At each shoulder, the side wall of our robot's trunk is cut open at the top for the arm. Design the part that ties front and rear walls together again there and carries the neck.

Datum: the level of the trunk's top edge, midway between the walls. Their inner faces are 28.5 mm in front and behind. Each wall has a hole for a countersunk M2 screw, 3.5 mm below the datum.

The neck plate lies on top and is held by M2.5 screws 17 mm in front and behind; they reach 4.5 mm below the top. Underneath, an arm bracket swings about an axis 24 mm below the datum and 7 mm to the rear, and sweeps a radius of 18.2 mm.

If someone lifts the robot by the neck, each side takes 15 N, half on each neck screw. Two a year.

A bar 57 mm long fills the gap between the walls, and its end faces square them up. I mill it from 6061 bar, 5 mm wide, lying on its side so that the whole profile is cut in one setting.

The height follows what each place needs. The ends are 7 mm high, which puts the M2 thread in their middle with 2.5 mm of metal above and below. Under the neck screws the bar is 5 mm high, enough for their 4.5 mm of thread.

The middle 26 mm is only 2.5 mm high. A 5 mm bar would pass the swinging bracket with 0.8 mm to spare, too little for a frame that flexes in falls; the waist leaves 3.3 mm over the axis and 1.7 mm at its rear end.

It is still strong enough. With 7.5 N on each neck screw, 11.5 mm from the wall, the waist sees 86 N mm, or 17 MPa. The end threads are blind, 5.5 mm deep in a 7.5 mm drilling.

The model, in CadQuery:

```python
"""Neck bar. Ties the frame's front and rear walls above a shoulder servo, and takes the neck plate's screws; its top is z = 0."""

import cadquery as cq

PITCH = {1.6: 0.35, 2: 0.4, 2.5: 0.45, 3: 0.5, 4: 0.7}
BLIND_THREAD, BLIND_DRILL = 5.5, 7.5  # depths of a blind M2 hole

WALL = 1.5
CRADLE_R = 2
TRUNK_D = 60
NECK_SCREW_Y = 17
NECK_BAR_W, NECK_BAR_H, NECK_BAR_END, NECK_BAR_WAIST = 5, 5, (9, 7), (13, 2.5)

TRUNK_FACE = TRUNK_D / 2 - WALL

(end_l, end_h), (waist, waist_h) = NECK_BAR_END, NECK_BAR_WAIST


def block(half_length, bottom, top):
    """A block as wide as the bar, by its half length and its heights."""
    return cq.Workplane("XY", origin=(0, 0, bottom)).box(
        NECK_BAR_W, 2 * half_length, top - bottom, centered=(True, True, False)
    )


part = (
    block(TRUNK_FACE, -end_h, 0)
    .cut(block(TRUNK_FACE - end_l, -2 * end_h, -NECK_BAR_H).edges("|X and >Z").fillet(CRADLE_R))
    .cut(block(waist, -2 * end_h, -waist_h).edges("|X and >Z").fillet(CRADLE_R))
    .faces(">Z")
    .workplane(origin=(0, 0, 0))
    .pushPoints([(0, -NECK_SCREW_Y), (0, NECK_SCREW_Y)])
    .hole(2.5)
)
for end in ("<Y", ">Y"):
    part = part.faces(end).workplane(centerOption="CenterOfBoundBox").hole(2, BLIND_THREAD)
    part = part.faces(end).workplane(centerOption="CenterOfBoundBox").hole(2 - PITCH[2], BLIND_DRILL)

result = part
```
